- Keeps the inner rings of two 6007 bearings (35 × 62 × 14) apart on a vertical axle.
- Datum: top face of the lower bearing. The upper bearing starts 12 mm above it.
- Between the bearings, the housing has a shoulder 12 mm long with a 56 mm bore. It carries the outer rings and turns round the axle.
- The inner rings are 44 mm across at their faces.
- The axle is 34.98 mm in diameter with a 1 mm chamfer. It enters from below after both bearings are pressed in, when the spacer can no longer be reached.
- A nut clamps the inner rings through the spacer; allow 10 kN.
- Inside a sealed body. 200 a year.

The length has to match the housing's shoulder, 12 mm, so that the nut clamps ring against ring and does not press through the balls.

The sleeve is 42 mm outside and 35.2 inside, so it bears only on the inner rings. After chamfers its faces have 317 mm², but the rings' own corners are rounded by 1 mm, so they meet only from 37 to 41.4 mm across. That leaves 271 mm², and 10 kN gives 37 MPa. Aluminium 6061 is ample. The piece is turned and parted off, and its parted end is then faced to within 0.02 mm of the shoulder's measured length, which parting alone does not hold.

A plain sleeve could drop 7 mm sideways in the 56 mm bore and block the axle. A rib 2 mm wide and 55.4 across limits that to 0.3 mm, which the 0.5 mm lead-in and the axle's chamfer pick up. The rib sits at mid-length, 5 mm from either bearing, so it never touches the turning outer rings. Once the axle is in, the rib also runs clear of the housing.

The model, in build123d:

```python
"""Bearing spacer. Between the inner rings, matched to the housing's shoulder; its rib keeps it central until the axle is in"""

from build123d import *

LEAD_IN = 0.5
TRIPOD_H = 705
BOX_TOP = 78
PEDESTAL_Z = TRIPOD_H + BOX_TOP
NECK_H = 45
DECK_Z = PEDESTAL_Z + NECK_H + 1
TABLE_H = 12
MESH_H = 20
WHEEL_W = 12
WHEEL_BOSS = (42, 4)
PAN_BEARING = (35, 62, 14, 44)
PAN_SEAL = (42, 65, 7)
PAN_SEAL_GAP = 3
HUB_BELOW = 28
HUB_SHOULDER_D = 56
HUB_ABOVE = TABLE_H + MESH_H - WHEEL_W / 2 - WHEEL_BOSS[1]


def corners(profile):
    """(radius, z) round a turned profile of (diameter, z) or (diameter, z, chamfer)."""
    points, out = [Vector(p[0] / 2, p[1]) for p in profile], []
    for k, (p, given) in enumerate(zip(points, profile)):
        ends = [p + (q - p).normalized() * given[2] for q in (points[k - 1], points[(k + 1) % len(points)])] if len(given) > 2 else [p]
        out += [(e.X, e.Y) for e in ends]
    return out


def half_section(profile):
    with BuildSketch(Plane.XZ) as section:
        Polygon(*corners(profile), align=None)
    return section.sketch


PAN_BEARING_ZS = (DECK_Z - HUB_BELOW + PAN_SEAL[2] + PAN_SEAL_GAP, DECK_Z + HUB_ABOVE - PAN_BEARING[2])
BEARING_SPACER_L = PAN_BEARING_ZS[1] - PAN_BEARING_ZS[0] - PAN_BEARING[2]
BEARING_SPACER = [(PAN_BEARING[0] + 0.2, 0, LEAD_IN), (PAN_SEAL[0], 0, 0.3), (PAN_SEAL[0], BEARING_SPACER_L / 2 - 1), (HUB_SHOULDER_D - 0.6, BEARING_SPACER_L / 2 - 1, 0.3),
                  (HUB_SHOULDER_D - 0.6, BEARING_SPACER_L / 2 + 1, 0.3), (PAN_SEAL[0], BEARING_SPACER_L / 2 + 1), (PAN_SEAL[0], BEARING_SPACER_L, 0.3), (PAN_BEARING[0] + 0.2, BEARING_SPACER_L, LEAD_IN)]
profile = BEARING_SPACER

with BuildPart() as part:
    revolve(half_section(profile), Axis.Z)

result = part.part
```
